Inside the suction strainer, a spring-loaded plate stops gas from flowing back when the compressor stops. Its stem needs a guide, which stands on the middle of the strainer's removable steel cover. The axis is level.

Measured from the cover's inner face, with the plate shut:

- Plate: 168 mm diameter, seated at 248 mm, weight 10 N
- Hub behind it: 32 mm diameter, ends at 222 mm
- Stem: 15.9 mm diameter, ends at 112 mm
- Spring: 42 mm outside, 37 mm inside, from 242 mm back to 122 mm

The plate opens by 50 mm toward the cover, and the guide must stop it there. The movement should be damped so that the plate doesn't flutter. Surroundings are cold ammonia vapour with some oil; the basket around it is 235 mm inside. Make 60 a year.

A plain round post does everything here: it guides the stem, seats the spring, and damps and stops the plate. It is turned from S355 bar, which welds well to the cover, and its hole is reamed to 16 mm for the 15.9 mm stem.

The post is 172 mm long, so the hub lands on its end after exactly 50 mm. Up to 122 mm it is 45 mm thick, and the step there carries the spring. Beyond that it is 32 mm, which passes inside the spring with 2.5 mm to spare all round.

With the plate shut, 60 mm of stem is still in the hole. The plate hangs 73 mm in front and loads the mouth with about 10 × 133 / 60 = 22 N. The hub and the stem weigh another 1.3 N and 1.7 N, which brings the load to only (10 × 133 + 1.3 × 120 + 1.7 × 55) / 60 = 26 N.

The hole is 118 mm deep and leaves 8 mm behind the stem when open. Gas trapped there escapes through a side hole and round the stem. The stem never covers that hole.

A side hole 3 mm wide all the way is too wide to damp the plate: at 1 m/s the stem drives vapour of about 2.4 kg/m³ through it at 28 m/s, which holds the stem back by only about 0.5 N. So the hole is 3 mm wide from outside but narrows to 1 mm over the last 3 mm before the bore; that raises the force to about 8 N, with the leak round the stem counted. The cover is fitted with this hole facing down, so that oil drains from the bore.

The part in CadQuery (millimetres):

```python
"""Check guide. Z runs along its level axis, from the cover's inner face toward the plate."""

import cadquery as cq

COVER_T = 30
STRAINER_Y = (-130, 90)
BASKET_SEAT = 5
FLANGE_SPIGOT = 12
BASKET_Y = (STRAINER_Y[0] - COVER_T - BASKET_SEAT, STRAINER_Y[1] - FLANGE_SPIGOT + BASKET_SEAT)
CHECK_T = 6
CHECK_HUB = (32, 26)
CHECK_LIFT = 50
CHECK_STEM = (16, 110)
CHECK_GUIDE_D = 45
CHECK_THROAT = (1, 3)  # the vent's narrow end at the bore: diameter and length
CHECK_SPRING_FITTED = 120
CHECK_GUIDE_L = BASKET_Y[1] - CHECK_HUB[1] - CHECK_LIFT - BASKET_Y[0]
CHECK_SPRING_SEAT = BASKET_Y[1] - CHECK_T - CHECK_SPRING_FITTED - BASKET_Y[0]


def check_guide_holes():
    """The stem's bore, and the vent behind the stem, whose throat damps the plate."""
    depth = CHECK_STEM[1] + 8
    bore = cq.Workplane("XY", origin=(0, 0, CHECK_GUIDE_L)).circle(CHECK_STEM[0] / 2).extrude(-depth)
    vent_z = CHECK_GUIDE_L - depth + 4
    throat = cq.Workplane("YZ", origin=(0, 0, vent_z)).circle(CHECK_THROAT[0] / 2).extrude(CHECK_GUIDE_D / 2)
    vent = cq.Workplane("YZ", origin=(CHECK_STEM[0] / 2 + CHECK_THROAT[1], 0, vent_z)).circle(3 / 2).extrude(CHECK_GUIDE_D / 2)
    return bore.union(throat).union(vent)


r, nose, end, seat = CHECK_GUIDE_D / 2, CHECK_HUB[0] / 2, CHECK_GUIDE_L, CHECK_SPRING_SEAT

guide = (
    cq.Workplane("XY")
    .polyline([(0, 0), (r, 0), (r, seat), (nose, seat), (nose, end - 2), (nose - 2, end), (0, end)])
    .close()
    .revolve(360, (0, 0, 0), (0, 1, 0))
    .rotate((0, 0, 0), (1, 0, 0), 90)
)
guide = guide.edges(
    cq.selectors.BoxSelector((-nose - 1, -nose - 1, seat - 1), (nose + 1, nose + 1, seat + 1), boundingbox=True)
).fillet(0.8)
guide = guide.cut(check_guide_holes())
guide = guide.faces(">Z").edges(cq.selectors.RadiusNthSelector(0)).chamfer(1)

result = guide
```
